A soccer robot of about 5 kg stands and kicks on artificial grass, often with its whole weight, 48 N, on the front edge of one foot. Design the sole that spreads this load. From the ankle's centre, x forward and y outboard, it hangs under a stiff bar and a 2 mm sheet that ends 40 mm below the ankle, with M2.5 threads in the bar at x = −12, 4 and 20, y = ±9; the bar's front end is at x = 25.5. Four turf studs, 9 mm across with M3 threads, go under it, as far apart as the sole allows. The other ankle is 94 mm inboard, and at least 15 mm must stay free between the feet. Length is limited to 150 mm, and ten are needed a year, left and right.

Stability wants the studs wide apart, and the other foot limits the inner side. I choose 136 × 85 mm, set 6.5 mm outboard, which leaves 22 mm between the feet. The studs stand 122 mm apart lengthwise and 64 mm across.

A flat 2 mm sheet of this size would bend at the toe. The long edges are therefore folded up by 10 mm, which raises the section's stiffness ahead of the bar from about 50 to about 900 mm⁴. With 48 N on the front studs, 39.5 mm ahead of the bar, the stress would stay below 20 MPa if the whole section were held there. But the bar is only 29 mm wide, and the load has to cross the flat sheet between it and the rims. If a strip as wide as the bar took all 1900 N·mm, it would see about 98 MPa. That is half of the alloy's yield strength of 193 MPa, so the sole holds. The alloy is 5052-H32, since it folds well.

The outline and holes are symmetric from toe to heel, so the same plate, turned round, serves the other foot. All ten are one part.

Seven slots take out about 8 g at the end of the leg, where mass costs most in a kick. Four 3 mm holes take cable ties. The robot's ties are 2.4 mm wide and 1 mm thick, and need at least 2.6 mm: a 2.2 mm hole would be 0.4 mm too small.

The model, in build123d:

```python
"""Foot plate. Symmetric from toe to heel, so that one plate serves both feet. +Y is outboard.

The origin is the middle of its underside: 4 mm ahead of the ankle's centre, 6.5 mm outboard of it and 42 mm below it.
"""

from build123d import *

SHEET, BEND_R = 2, 2
FOLD = SHEET + BEND_R  # from the outside of a fold to where the sheet is flat again
CLEAR = {2: 2.2, 2.5: 2.7, 3: 3.2, 4: 4.3}
TIE_HOLE = 3  # a cable tie is 2.4 wide and 1 thick: 2.6 across its corners
FOOT_L, FOOT_W, FOOT_X, FOOT_OUT, FOOT_RIM = 136, 85, 4, 6.5, 10  # middle: ahead of and outboard of the ankle
FOOT_BOLTS = [(FOOT_X + x, y) for x in (-16, 0, 16) for y in (9, -9)]
SLOT_W, TOE_SLOT, PAIR_SLOT, SIDE_SLOT = 7, (53, 44), (39, 22, 16), (25, 48)  # place, length (, offset)
STUD_X = 61
STUD_Y = 32
FOOT_TIES = [(x, 0) for x in (63, -63)] + [(x, 32.5) for x in (37, -37)]
Z = Vector(0, 0, 1)
CUT = Mode.SUBTRACT


def folded(plane, *way, sheet=SHEET):
    """Section of sheet folded at right angles. It lies to the left of the way."""
    points, gauge = [Vector(*p) for p in way], sheet / SHEET
    lefts = [Z.cross((b - a).normalized()) for a, b in zip(points, points[1:])]
    shifts = [lefts[0], *(a + b for a, b in zip(lefts, lefts[1:])), lefts[-1]]
    others = [p + s * sheet for p, s in zip(points, shifts)]
    with BuildSketch(plane) as section:
        Polygon(*points, *reversed(others), align=None)
        for k, (a, b) in enumerate(zip(lefts, lefts[1:]), 1):
            outer, inner = (points[k], others[k]) if a.cross(b).Z > 0 else (others[k], points[k])
            fillet(section.vertices().sort_by_distance(inner)[0], BEND_R * gauge)
            fillet(section.vertices().sort_by_distance(outer)[0], FOLD * gauge)
    return section.sketch


def circles(spots, d):
    with BuildSketch() as pattern:
        with Locations(*spots):
            Circle(d / 2)
    return pattern.sketch


STUDS = [(x, y) for x in (STUD_X, -STUD_X) for y in (STUD_Y, -STUD_Y)]

half = FOOT_W / 2
with BuildPart() as piece:
    extrude(folded(Plane.YZ, (-half, FOOT_RIM), (-half, 0), (half, 0), (half, FOOT_RIM)), amount=FOOT_L / 2, both=True)
    fillet(piece.edges().filter_by(Axis.Y).group_by(Axis.Z)[-1], 4)
    with BuildSketch():
        with GridLocations(2 * TOE_SLOT[0], 0, 2, 1):
            SlotOverall(TOE_SLOT[1], SLOT_W, rotation=90)
        with GridLocations(2 * PAIR_SLOT[0], 2 * PAIR_SLOT[2], 2, 2):
            SlotOverall(PAIR_SLOT[1], SLOT_W, rotation=90)
        with Locations((0, SIDE_SLOT[0])):
            SlotOverall(SIDE_SLOT[1], SLOT_W + 1)
        add(circles([(x - FOOT_X, y - FOOT_OUT) for x, y in FOOT_BOLTS], CLEAR[2.5]))
        add(circles(STUDS, CLEAR[3]))
        add(circles(FOOT_TIES, TIE_HOLE))
    extrude(amount=SHEET, mode=CUT)

result = piece.part
```
